A hand crank tilts the head of a rotary table through a worm shaft. The shaft leaves the gear case through a 42 mm bore in a flat, upright iron face. We need the part that closes this bore, carries the shaft and stops it moving outward.

Measured from that face, the shaft's 39 mm thrust flange ends 5.15 mm inside and wants 0.15 mm of end play. Beyond it runs a nitrided 33.96 mm journal, and a hexagon starts 50 mm out. You have 80 mm across. The face can be tapped 11 mm deep, except from 9 mm below the shaft's axis downward: there the wall is 6 mm thick, with greased gears behind.

Cranking hard into a stop puts 12 N·m on the shaft. The worm's lead is 22.7 mm, so the outward push is 2π × 12 / 0.0227 = 3.3 kN. Expect coolant and chips, and oil once a shift from a gun through an 8 mm press-in oiler. Forty a year.

The collar has to be bearing, thrust face and lid at once, so I turn it in one piece from cast iron bar. Oiled iron runs well against a nitrided shaft at hand speed, and no separate bush is needed.

A 41.96 mm spigot centres it in the case. It is 5 mm long, which leaves the flange its 0.15 mm. With the 13 mm thick, 68 mm flange outside, the 34 mm bore is 18 mm long, and 14 mm of that lies inside the seal's groove and carries the shaft.

Three M5 screws hold it, one above the shaft and one on each side. A fourth below would break through the 6 mm wall into the grease. The side screws lie level with the shaft, so they can take the 3.3 kN between them, 1.65 kN each. All heads are sunk.

The oiler sits in the rim, 25° off the top so that it misses the upper screw. A 3 mm way leads down from it to the journal. The collar is blackened.

A plain bore would let coolant through the 0.04 mm of play round the journal, and the grease lies behind it. So the bore has a groove for a 34 x 2 mm NBR O-ring, 37.3 mm across and 2.7 mm wide, starting 9 mm outside the case's face, between the oil way and the outer mouth. It leaves the 2 mm cord (37.3 - 33.96) / 2 = 1.67 mm, a squeeze of 0.33 mm. A dry joint would let coolant in behind the flange, so that goes on with a thin smear of liquid gasket, kept off the spigot. The oil can leave only inward, over the thrust face and into the grease, so the gun gives one stroke a shift and no more.

CAD program (OpenSCAD, mm):

```openscad
// Shaft collar. z = 0 is its face on the case; z runs outward and x points down.

$fn = 180;

RUN = 0.04;  // play of the spigot in the case, off the spigot
CLEAR = 5.5;  // M5
COUNTERBORE = 9.5;
OILER_D = 8;
OILER_HOLE_L = 9;
COLLAR_OILER_ANGLE = 115;
COLLAR_D = 68;
COLLAR_T = 13;
COLLAR_SCREW_R = 27.5;
COLLAR_SPIGOT_D = 42;
COLLAR_SPIGOT_L = 5;
COLLAR_GRIP = 7.5;
CRANK_SHAFT_D = 34;
SEAL_GROOVE_D = 37.3;  // for a 34 x 2 O-ring that keeps coolant out
SEAL_GROOVE_W = 2.7;
SEAL_GROOVE_Z = 9;  // its inner side, clear of the oil way
eps = 0.01;

// A place on a round face, looking outward.
module radial(r, angle, z)
    rotate([0, 0, angle]) translate([r, 0, z]) rotate([0, 90, 0]) children();

// A turned rod; its outer edges are broken.
module rod(d, z0, z1, edge = 0.5) {
    r = d / 2;
    rotate_extrude()
        polygon([[0, z0], [r - edge, z0], [r, z0 + edge],
                 [r, z1 - edge], [r - edge, z1], [0, z1]]);
}

// A bore along z with both mouths broken.
module bore_through(d, z0, z1, edge = 0.5) {
    r = d / 2;
    rotate_extrude()
        polygon([[0, z0 - eps], [r + edge, z0 - eps], [r + edge, z0], [r, z0 + edge],
                 [r, z1 - edge], [r + edge, z1], [r + edge, z1 + eps], [0, z1 + eps]]);
}

// A hole for a cap screw through a piece whose joint face is at z = 0.
module counterbore(grip, head_room) {
    translate([0, 0, -eps]) cylinder(d = CLEAR, h = grip + 2 * eps);
    translate([0, 0, grip]) cylinder(d = COUNTERBORE, h = head_room);
}

// The reamed seat of a DIN 3410 ball oiler, with the drill's point, and the oil way behind it.
module oiler_hole(way_d, way_length) {
    r = OILER_D / 2;
    point_r = r - 0.1;
    rotate_extrude()
        polygon([[0, eps], [0, -OILER_HOLE_L - 0.6 * point_r], [point_r, -OILER_HOLE_L],
                 [r, -OILER_HOLE_L], [r, eps]]);
    translate([0, 0, -way_length]) cylinder(d = way_d, h = way_length);
}

difference() {
    union() {
        rod(COLLAR_D, 0, COLLAR_T, 1);
        rod(COLLAR_SPIGOT_D - RUN, -COLLAR_SPIGOT_L, 1);
    }
    bore_through(CRANK_SHAFT_D, -COLLAR_SPIGOT_L, COLLAR_T);
    translate([0, 0, SEAL_GROOVE_Z]) cylinder(d = SEAL_GROOVE_D, h = SEAL_GROOVE_W);
    for (k = [1:3])
        rotate([0, 0, 90 * k]) translate([COLLAR_SCREW_R, 0, 0])
            counterbore(COLLAR_GRIP, COLLAR_T);
    radial(COLLAR_D / 2, COLLAR_OILER_ANGLE + 90, COLLAR_T / 2)
        oiler_hole(3, COLLAR_D / 2);
}
```
